Closing the left end of a 12 mm pneumatic barrel, this piece brings air of up to 8 bar (12 on test) to the bore from an M5 port that the user picks in front, rear or end face, and holds an M5 stop stud that takes blows of 360 N. With y to the rear and z up from the bore's axis, the barrel offers M3 threads at (10.3, 6), (-10.3, -8) and (3.5, 12.5) and a 3 mm dowel at (7.5, 11), 4 mm proud; round the bore a 17.9 mm collar, a 17.6 mm ring and a plug with a 4 x 1.5 face O-ring stand 5.05 mm out, and a 4.8 mm wide band's tail, 5.5 to 7.2 mm from the axis and 45° to the front, reaches 11 mm. The stud sits at (-10.5, 15), a foot is held by M4 screws at (-10.3, 6) and (10.3, -8), and the floor is at z = -18.5; 5,000 a year.

Almost everything here is holes, so the blank is a plain chamfered bar of 6061, 30 x 34.5 mm, sawn 16 mm long from an extrusion, milled from four sides and anodised. Its underside stays 5 mm above the floor.

- An 18 mm pocket, 5.1 mm deep, centres on the collar and squeezes the face O-ring. The dowel hole stops the cap from turning.
- A slot 12 mm deep takes the band's tail.
- One cross-drilling at mid-length joins the front and rear ports, and the end port meets it. Passages are 3 mm, but the front one is 2.5 mm, which leaves 0.7 mm of wall to the tail's slot.
- The three M3 heads are sunk 3.5 mm, so the foot lies flat over them.
- The stud's M5 thread runs through all 16 mm, so the stop can be set with a key from outside.

The part in OpenSCAD (millimetres):

```openscad
// Left cap.

$fn = 96;
eps = 0.01;

PITCH = [[2, 0.4], [2.5, 0.45], [3, 0.5], [4, 0.7], [5, 0.8]];
CORE = [[2, 1.6], [2.5, 2.05], [3, 2.5], [4, 3.3], [5, 4.2]];
CLEAR_M3 = 3.4;
LEAD_IN = 0.3;
REAM_STOCK = 0.2;
REAM_ROOM = 0.6;
CAP_L = 16;
CAP_W = 30;
CAP_BOTTOM = -13.5;
CAP_TOP = 21;
CAP_CHAMFER = 0.8;
PORT = 5;
PORT_DEPTH = 5.5;
PORT_DRILLED = 7.1;
BOLT_Y = 10.3;
BOLT_HIGH = 6;
BOLT_LOW = -8;
FOOT_SCREW = 4;
FOOT_THREAD = 7.2;
FOOT_BOLTS = [[-BOLT_Y, BOLT_HIGH], [BOLT_Y, BOLT_LOW]];
CAP_BOLTS = [[BOLT_Y, BOLT_HIGH], [-BOLT_Y, BOLT_LOW], [3.5, 12.5]];  // behind the foot
CBORE_D = 6;
CBORE_DEPTH = 3.5;
PASSAGE = 3;  // from the ports to the chamber
FRONT_PASSAGE = 2.5;
POCKET_D = 18;  // pilots on the bore plug's collar
POCKET_DEPTH = 5.1;
DOWEL_AT = [7.5, 11];
DOWEL_D = 3;
DOWEL_DEPTH = 4.2;
TAIL_AT = 6.7;  // room for the band's tail
TAIL_W = 6.4;
TAIL_H = 3.4;
TAIL_DEPTH = 12;
SLOT_LEAN = 45;
STOP_Y = -10.5;
STOP_Z = 15;
STOP_THREAD = 5;

// Places children at the points [y, z] of an end face that looks toward +X or -X.
module on_end(x, side, points) {
    for (p = points)
        translate([x, p[0], p[1]]) rotate([0, side * 90, 0]) children();
}

function drill_depth(thread, depth) = depth + 3 * lookup(thread, PITCH);

// A hole down from z = 0.
module hole(d, depth) {
    translate([0, 0, -depth]) cylinder(d = d, h = depth + eps);
}

// The lead-in of a bore.
module chamfered_mouth(d, size) {
    translate([0, 0, -2 * size])
        cylinder(r1 = d / 2 - size, r2 = d / 2 + size + eps, h = 2 * size + eps);
}

// A blind tapped hole with a chamfered mouth.
module tapped_hole(thread, depth, drilled = undef) {
    hole(thread, depth);
    chamfered_mouth(thread, LEAD_IN);
    hole(lookup(thread, CORE), is_undef(drilled) ? drill_depth(thread, depth) : drilled);
}

// A blind reamed hole with a chamfered mouth, drilled a little deeper.
module reamed_hole(d, depth) {
    hole(d, depth);
    chamfered_mouth(d, LEAD_IN);
    hole(d - REAM_STOCK, depth + REAM_ROOM);
}

module cap_section() {
    height = CAP_TOP - CAP_BOTTOM;
    translate([0, (CAP_BOTTOM + CAP_TOP) / 2])
        hull() {
            square([CAP_W - 2 * CAP_CHAMFER, height], center = true);
            square([CAP_W, height - 2 * CAP_CHAMFER], center = true);
        }
}

module tail_slot() {
    rotate([90, 0, 90])
        translate([0, 0, -eps])
            linear_extrude(TAIL_DEPTH + eps)
                rotate(SLOT_LEAN)
                    translate([0, TAIL_AT])
                        hull()
                            for (side = [-1, 1])
                                translate([side * (TAIL_W - TAIL_H) / 2, 0]) circle(d = TAIL_H);
}

// The face toward the barrel is x = 0.
module right_cap() {
    difference() {
        rotate([90, 0, 90]) linear_extrude(CAP_L) cap_section();

        on_end(0, -1, [[0, 0]]) {
            hole(POCKET_D, POCKET_DEPTH);
            chamfered_mouth(POCKET_D, LEAD_IN);
            hole(PASSAGE, CAP_L);
        }
        tail_slot();
        on_end(0, -1, [DOWEL_AT]) reamed_hole(DOWEL_D, DOWEL_DEPTH);
        on_end(CAP_L, 1, [[0, 0]]) tapped_hole(PORT, PORT_DEPTH, PORT_DRILLED);

        for (port = [[-1, FRONT_PASSAGE], [1, PASSAGE]])
            translate([CAP_L / 2, port[0] * CAP_W / 2, 0])
                rotate([-port[0] * 90, 0, 0]) {
                    tapped_hole(PORT, PORT_DEPTH, PORT_DRILLED);
                    hole(port[1], CAP_W / 2);
                }

        on_end(CAP_L, 1, CAP_BOLTS) {
            hole(CLEAR_M3, CAP_L + eps);
            hole(CBORE_D, CBORE_DEPTH);
        }
        on_end(CAP_L, 1, FOOT_BOLTS) tapped_hole(FOOT_SCREW, FOOT_THREAD);

        on_end(CAP_L, 1, [[STOP_Y, STOP_Z]]) {
            hole(STOP_THREAD, CAP_L + eps);
            chamfered_mouth(STOP_THREAD, LEAD_IN);
        }
        on_end(0, -1, [[STOP_Y, STOP_Z]]) chamfered_mouth(STOP_THREAD, LEAD_IN);
    }
}

mirror([1, 0, 0]) right_cap();
```
